Design the end fitting that joins a robot's forearm tube to its wrist housing. Distances run from the wrist's pitch axis, back along the forearm.

- Wrist housing: a 51 mm socket with its floor at 36 mm and its mouth at 45 mm. Six M3 screws come in radially at 40 mm, the first in line with the tube's pin slot. The floor has a hole for a 3 mm dowel at 21 mm radius, a quarter turn from the first screw. The housing's barrel is 68 mm across. Its neck round the socket is 64 mm across, and a rubber band over the screws fills that out to 68 mm.
- Tube: begins at 52 mm, is 70 mm outside, and its end is bored to 65 mm for 26 mm. It is glued on. A slot for a 4 mm cross pin lies 12.5 mm from its end.
- Three 1.4 mm wires with small plugs pass through.
- Bending at the joint: about 12 N m.
- The wrist must come off for repair; the tube need not.
- One per arm, 150 a year.

Everything here is round about one axis, so I turn it from 6061-T6 bar, spigot first.

The tube side is a spigot 64.9 mm across and 25 mm long, which leaves 0.1 mm in the bore for glue. It is bored to 58 mm to save weight. At 12 N m the stress is 12,000/9,700 = 1.2 MPa, so the 3.5 mm wall is ample. A reamed hole takes the cross pin.

The wrist side is a rim 50.96 mm across that slides into the socket. Its end seats on the socket's floor, because the shoulder behind it stays 0.2 mm clear of the mouth. The rim's bore is 33 mm. That passes the wires and leaves 9 mm of metal for six M3 threads, so the wrist can be unscrewed many times. A pressed dowel sets its angle.

Between the two, the outside tapers from 68 to 70 mm, so the housing's rubber band and the tube meet without a step.

The model, in FreeCAD:

```python
"""Forearm plug.

z = 0 lies 46 mm from the wrist's pitch axis, and z points towards that axis: a distance in the brief is 46 - z.
The first screw and the cross pin lie along +x. SMALL lists what the plug uses of the robot's small size of joint:
its barrel, rim, recess, link screws and dowel.
"""

import FreeCAD as App
import Part
from FreeCAD import Vector

SEAM = 1  # running gap between two links
SLIP = 0.04  # on the diameter of a spigot
PRESS = 0.01  # interference of a k5 journal, and of an m6 dowel in its reamed hole
BOND = 0.1  # glue gap on the diameter of a tube
EDGE = 0.5  # lead-in chamfer


class SMALL:
    barrel = 68
    rim, rim_high, recess = 51, 10, 33
    link_m, link_n, link_start = 3, 6, 0
    dowel, dowel_r = 3, 21
    shoulder = barrel / 2 + SEAM  # from a barrel's axis to the neck on its stub
    offset = shoulder + rim_high + SEAM  # and to the next housing's front face
    link_z = SEAM + rim_high / 2


FOREARM_TUBE = 70
TUBE_SPIGOT = 25
SEAT_WALL = 2.5
SPIGOT_WALL = 3.5
TUBE_PIN = (4, 6)
FOREARM_PIN_ANGLE = 0
FOREARM_SEAM = 52


def spokes(count, diameter, z, start=0):
    """Places round a cylinder; each one's z points radially outward."""
    outward = App.Placement(Vector(diameter / 2, 0, z), App.Rotation(Vector(0, 1, 0), 90))
    return [App.Placement(Vector(0, 0, 0), App.Rotation(Vector(0, 0, 1), start + 360 * k / count)) * outward
            for k in range(count)]


def drill(places, d, depth):
    """Cylinders to cut away, each going down along -z of its place."""
    hole = Part.makeCylinder(d / 2, depth, Vector(0, 0, -depth))
    return [hole.transformed(place.toMatrix()) for place in places]


def section(corners):
    """Half section of a turned piece from (diameter, z) corners. A third number chamfers the corner."""
    sharp = [Vector(c[0] / 2, 0, c[1]) for c in corners]
    points = []
    for k, c in enumerate(corners):
        if len(c) == 3:
            for neighbour in (sharp[k - 1], sharp[(k + 1) % len(sharp)]):
                points.append(sharp[k] + (neighbour - sharp[k]).normalize() * c[2])
        else:
            points.append(sharp[k])
    return Part.Face(Part.makePolygon(points + [points[0]]))


def tube_seat(tube):
    return tube - 2 * SEAT_WALL


def spigot_holes(tube, z, angle, wall=SPIGOT_WALL):
    """For the cross pin that clocks a glued tube and keeps it on."""
    return drill(spokes(1, tube_seat(tube) - BOND, z, angle), TUBE_PIN[0] - PRESS, wall + 0.5)


def rim_holes(j):
    link_screws = drill(spokes(j.link_n, j.rim, j.link_z, j.link_start), j.link_m, (j.rim - j.recess) / 2 + 0.5)
    dowel = drill([App.Placement(Vector(0, j.dowel_r, j.rim_high), App.Rotation())], j.dowel - PRESS, j.dowel + 1)
    return link_screws + dowel


def spigot_corners(tube, z):
    """The hollow spigot, from the seam at z into the tube."""
    spigot, bore = tube_seat(tube) - BOND, tube_seat(tube) - 2 * SPIGOT_WALL
    return [(spigot, z), (spigot, z - TUBE_SPIGOT, EDGE), (bore, z - TUBE_SPIGOT, EDGE), (bore, -4)]


def rim_corners(j):
    """The rim, which enters the housing's socket."""
    return [(j.recess, -4, EDGE), (j.recess, j.rim_high, EDGE), (j.rim - SLIP, j.rim_high, EDGE), (j.rim - SLIP, SEAM - 0.2)]


PLUG_SEAM = SMALL.offset - FOREARM_SEAM


def plug_section():
    return [*rim_corners(SMALL), (SMALL.barrel, SEAM - 0.2), (FOREARM_TUBE, PLUG_SEAM + 2), (FOREARM_TUBE, PLUG_SEAM), *spigot_corners(FOREARM_TUBE, PLUG_SEAM)]


def plug_holes():
    return rim_holes(SMALL) + spigot_holes(FOREARM_TUBE, PLUG_SEAM - TUBE_SPIGOT / 2, FOREARM_PIN_ANGLE)


corners = plug_section()
holes = plug_holes()

piece = section(corners).revolve(Vector(0, 0, 0), Vector(0, 0, 1), 360)
result = piece.cut(holes)
Part.show(result)
```
